The hinge of a hair straightener ends on each side in a recess with a screw or pin head in it. This piece hides that and is the brightest detail on the body.

Datum: the lug's outer face and the hinge axis, in mm. The face is 22 across. The recess is 16.8 across and 2.5 deep. In its floor, on a line through the axis, are two slots, 3.4 wide, open from 6.25 to 8.05 from the axis. Behind each slot stands a rib whose near side is 8.1 from the axis and whose back edge is 6.1 below the face. Inside that radius a moving ear, 11.2 across, turns under the floor.

The tallest head is 5.7 across and ends 0.15 below the face; the other is 7 across and lower. The piece must go on by hand, without tools, and stay on in use. Two per iron makes 400,000 a year.

Bright, light and cheap at this volume means ABS, moulded and chrome plated.

The visible disc is 18.6 mm across and 2.4 mm thick, so it covers the recess by 0.9 mm all round. Its edge is rounded to 0.7 mm. A shallow pocket in its back, 0.15 mm deep, doubles the clearance over the taller head to 0.3 mm.

Two curved ribs, 1.2 mm high, centre the cap in the recess with 0.1 mm of play. Two hooks, 3 mm wide and 1.1 mm thick, pass through the slots and catch behind the ribs with about 0.45 mm of hold. They run 7.7 mm down, 6.2 mm of it to the catch, outside the ear's path. On entry each bends 0.5 mm to pass the slot's outer edge. The 6.2 mm keep the bending strain to about 2.1 % (1.5 x 1.1 x 0.5/6.2²), which ABS can take for a single fitting. Plating on the hooks could crack there, and such a crack can run on into the ABS and break the hook, so the hooks are masked with stop-off lacquer, down to their roots, before the cap is plated. The barbs are undercut, so the tool needs two side cores.

What stands on the disc's back sets its thickness. The ribs are 1.2 mm thick and the hooks 1.15 mm at the root, about half of the disc's 2.4 mm, which is the rule. On a disc of 1.3 mm they would be about 90 % of it, and the sink marks they leave would show in the chrome. The extra 1.1 mm lies on the outside and costs 0.3 g of ABS a cap.

The model, in FreeCAD:

```python
"""Hinge cap."""

import math

import FreeCAD as App
import Part
from FreeCAD import Vector

RIB = 1.2
DEEP = -22
LUG_FACE = 17.7
CAP_R = 9.3
CAP_T = 2.4  # twice the ribs' thickness, so that no sink marks show in the chrome
RECESS_R = 8.4
PIN_HEAD_D = 7
HOOK_AT, HOOK_T, HOOK_W, BARB, CATCH_Y = 8, 1.1, 3, 0.55, 11.6


def tan(angle):
    return math.tan(math.radians(angle))


def post(x, y, length, width, end, root=DEEP, draft=0.5):
    """A rib with draft from its root, of these sizes at its free end."""
    height = abs(end - root)
    grow = height * tan(draft)
    a, b = length / 2, width / 2
    rib = Part.makeWedge(-a - grow, 0, -b - grow, -b, -a, a + grow, height, b + grow, b, a)
    rib.rotate(Vector(0, 0, 0), Vector(1, 0, 0), 90 if end > root else -90)
    rib.translate(Vector(x, y, root))
    return rib


# the hooks are masked before the cap is plated, and stay bare ABS
catch = CATCH_Y - LUG_FACE - 0.1
profile = [
    (HOOK_AT - HOOK_T - 0.05, 0),
    (HOOK_AT - HOOK_T + 0.05, catch - 1.5),
    (HOOK_AT - 0.1, catch - 1.5),
    (HOOK_AT + BARB, catch - 0.3),
    (HOOK_AT + BARB, catch),
    (HOOK_AT, catch),
    (HOOK_AT, 0),
]
points = [Vector(x, -HOOK_W, z) for x, z in profile]
hook = (
    Part.Face(Part.makePolygon(points + points[:1]))
    .extrude(Vector(0, 2 * HOOK_W, 0))
    .common(post(0, 0, 2 * CAP_R, HOOK_W - 0.1, catch - 2, 0))
)

# a pocket clears the screw's head, two arcs centre the cap in the recess, and two hooks hold it
pocket = Part.makeCylinder(PIN_HEAD_D / 2, 0.15)

outer = RECESS_R - 0.1
inner = outer - RIB
c45 = math.sqrt(0.5)
outer_right = Vector(outer * c45, outer * c45, 0)
outer_left = Vector(-outer * c45, outer * c45, 0)
inner_left = Vector(-inner * c45, inner * c45, 0)
inner_right = Vector(inner * c45, inner * c45, 0)
outline = Part.Wire([
    Part.Arc(outer_right, Vector(0, outer, 0), outer_left).toShape(),
    Part.Arc(outer_left, Vector(-outer * c45, inner * c45, 0), inner_left).toShape(),
    Part.Arc(inner_left, Vector(0, inner, 0), inner_right).toShape(),
    Part.Arc(inner_right, Vector(outer * c45, inner * c45, 0), outer_right).toShape(),
])
arc = Part.Face(outline).extrude(Vector(0, 0, -1.2))

cap = Part.makeCylinder(CAP_R, CAP_T)
rim = [edge for edge in cap.Edges if edge.BoundBox.ZMin > CAP_T - 0.01]
cap = cap.makeFillet(0.7, rim).cut(pocket)

result = cap.fuse([
    arc,
    arc.mirror(Vector(0, 0, 0), Vector(0, 1, 0)),
    hook,
    hook.mirror(Vector(0, 0, 0), Vector(1, 0, 0)),
]).removeSplitter()
Part.show(result)
```
